At each corner of a mobile robot a block joins the bumper's metal carrier to a bracket on the frame. It should soften side knocks and survive them. Datum: the bracket's top face, on the axis of its M8 thread.

- An M8 bolt comes down through the block, inside a steel sleeve of 12 mm outside diameter and 80.5 mm length, under a 24 mm washer.
- The carrier's inner face is 14 mm outboard of the axis. Two M5 screws pass through it, 44 mm up and 12 mm either side of the axis. Their flange nuts are 11.8 mm across and are set with thread lock.
- The robot's plastic cover begins 17 mm inboard of the axis and must not be touched.
- Side load at the screws: 160 N.
- Indoor use, 240 pieces a year.

A metal block would pass every knock to the bracket, so I choose urethane. It gives a little and springs back. At 240 a year, sawing bar and drilling it beats paying for a mould.

The block is 28 mm thick: 14 mm out to the carrier and 14 mm in, which leaves 3 mm to the cover. It is 50 mm long, so 10 mm of material lies beyond each M5 hole. The upright edges are rounded to 6 mm.

Its height is 81 mm, half a millimetre more than the sleeve. The washer squeezes the urethane by that much and then stops on steel, so the bolt stays tight although the block creeps.

Nuts on the inner face would foul the cover. They sit in wells 14 mm across and 7 mm deep instead. About 2.6 mm is left between each well and the sleeve's hole, which is the thinnest place, and 21 mm of urethane remains clamped under each screw. These screws have no sleeve, so their grip fades as the urethane creeps; the thread lock keeps the nuts from shaking loose.

CAD program (build123d, mm):

```python
"""Bumper mount."""

from typing import NamedTuple
from build123d import *

TRIPOD = 6.35  # 1/4-20 UNC, the camera thread of ISO 1222
PITCH = {3: 0.5, 4: 0.7, 5: 0.8, 6: 1, 8: 1.25, TRIPOD: 1.27}  # ISO 261 coarse threads
TAP_DRILL = {3: 2.5, 4: 3.3, 5: 4.2, 6: 5, 8: 6.8, TRIPOD: 5.1}
CLEAR = {3: 3.4, 4: 4.5, 5: 5.5, 6: 6.6, 8: 9, TRIPOD: 7}  # ISO 273, medium
MOUNT, MOUNT_R, MOUNT_Z = (28, 50, 81), 6, 54  # orange urethane mounts
MOUNT_SCREW_Z, MOUNT_SCREW_PITCH, MOUNT_NUT_WELL = 98, 24, (14, 7)  # through-bolted to the carrier
MOUNT_SLEEVE = (9, 12, MOUNT[2] - 0.5)  # the holding-down bolt tightens on this sleeve, and nips the urethane


class Holes(NamedTuple):
    """Like holes: their mouths, the way the tool goes, diameter or thread, and depth."""

    spots: list
    way: tuple
    d: float
    depth: float
    kind: str = "drill"
    blind: bool = False
    sink: float = 0
    recess: tuple = (0, 0)


DOWN = (0, 0, -1)
EAST = (1, 0, 0)
WEST = (-1, 0, 0)
MOUNT_BOLT_HOLE = Holes([(0, 0, MOUNT[2])], DOWN, MOUNT_SLEEVE[1], MOUNT[2])
MOUNT_SIDE_HOLES = Holes([(MOUNT[0] / 2, i * MOUNT_SCREW_PITCH / 2, MOUNT_SCREW_Z - MOUNT_Z) for i in (-1, 1)], WEST, CLEAR[5], MOUNT[0])
MOUNT_NUT_WELLS = Holes([(-x, y, z) for x, y, z in MOUNT_SIDE_HOLES.spots], EAST, CLEAR[5], MOUNT[0], recess=MOUNT_NUT_WELL)
POINT = 0.3  # height of a 118 degree drill point, in diameters


def facing(spot, way):
    """A place whose z points the given way."""
    return Plane(spot, z_dir=way).location


def core(holes):
    """Diameter and depth of the drill that goes ahead of a tap or a reamer."""
    if holes.kind == "tap":
        return TAP_DRILL[holes.d], holes.depth + 2 * PITCH[holes.d] * holes.blind
    if holes.kind == "ream":
        return round(holes.d - 0.2, 1), holes.depth + 0.8 * holes.blind
    return holes.d, holes.depth


def turned(*outline, mode=Mode.ADD):
    """Revolves an outline of (radius, z) about the z axis."""
    with BuildSketch(Plane.XZ) as half:
        Polygon(*outline, align=None)
    revolve(half.sketch, Axis.Z, mode=mode)


def drill(*patterns):
    """Cuts hole patterns, with their countersinks, counterbores and drill points."""
    for holes in patterns:
        r, (pilot, deep), over = holes.d / 2, core(holes), 0 if holes.blind else 0.01
        mouth = [(r, 0.01)]
        if holes.sink:
            mouth = [(holes.sink / 2 + 1.2, 1.2), (r, r - holes.sink / 2)]
        elif holes.recess[1]:
            mouth = [(holes.recess[0] / 2, 0.01), (holes.recess[0] / 2, -holes.recess[1]), (r, -holes.recess[1])]
        end = [(pilot / 2, -holes.depth), (pilot / 2, -deep)] * (holes.blind and pilot < holes.d) + [(0, -deep - POINT * pilot * holes.blind - over)]
        with BuildPart() as tool:
            turned((0, mouth[0][1]), *mouth, (r, -holes.depth - over), *end)
        add([facing(p, -Vector(holes.way)) * tool.part for p in holes.spots], mode=Mode.SUBTRACT)


def slab(w, d, z0, z1, r=0, at=(0, 0), mode=Mode.ADD):
    """Extrudes a rectangle with round corners from z0 to z1."""
    with BuildSketch(Plane.XY.offset(z0)) as plan:
        with Locations(at):
            RectangleRounded(w, d, r) if r else Rectangle(w, d)
    extrude(plan.sketch, amount=z1 - z0, mode=mode)


with BuildPart() as mount:
    slab(MOUNT[0], MOUNT[1], 0, MOUNT[2], MOUNT_R)
    drill(MOUNT_BOLT_HOLE, MOUNT_NUT_WELLS)

result = mount.part
```
